A drone's satellite receiver and compass sit in a small puck of about 30 g, held well above the power wiring. You design the upright between its foot on the hub and the seat under the puck.

Heights are from the foot's top. The foot has a blind hole, 5.1 mm in diameter and 12 deep, in which the upright is bonded; an M3 set screw enters it from the side at −6. The seat begins at 82, is 13 mm high and has a 5.1 mm hole right through; its M3 set screw is at 90.5, on the same side. The puck must come off and go back with the same heading every time, as the compass depends on it.

Between them the upright passes a 14 mm hole in the canopy, together with a lead whose plug is 8 × 3 mm. Nothing magnetic. 1,000 a year.

The compass rules out steel, so the mast is a plain 5 mm rod turned from aluminium, which is not magnetic. It slides in both 5.1 mm holes and leaves 4.5 mm at each side in the canopy's hole, enough for the lead's 3 mm plug.

It is 12 + 82 + 13 = 107 mm long, from the floor of the foot's hole to the top of the seat. The rod runs the full depth of both holes, which keeps any lean small.

A set screw on a round rod would let the heading creep. I therefore mill two flats, 0.5 mm deep and 4 mm long, centred at −6 and 90.5. Both lie in one plane and are cut in one clamping, so they carry the heading from foot to seat. The lower one also sets the heading while the bond cures. At the upper one the puck comes off after loosening one screw, and finds the same heading when it goes back. The rod is tumbled and keeps its natural colour.

The part in CadQuery (millimetres):

```python
"""Mast. z = 0 is the top of the foot. Two flats in one plane carry the heading from the foot to the seat."""

import cadquery as cq

MAST_D = 5
MAST_L = 82
SEAT_H = 13
MAST_SOCKET = 12
MAST_SET = 8.5
MAST_FLAT = 2
MAST_FLAT_L = 4
MAST_FLATS = (-MAST_SOCKET / 2, MAST_L + MAST_SET)

mast = (
    cq.Workplane("XY", origin=(0, 0, -MAST_SOCKET))
    .circle(MAST_D / 2)
    .extrude(MAST_SOCKET + MAST_L + SEAT_H)
)
flats = (
    cq.Workplane("XY")
    .pushPoints([(MAST_FLAT, 0, z) for z in MAST_FLATS])
    .box(MAST_D, MAST_D, MAST_FLAT_L, centered=(False, True, True))
)

result = mast.cut(flats)
```
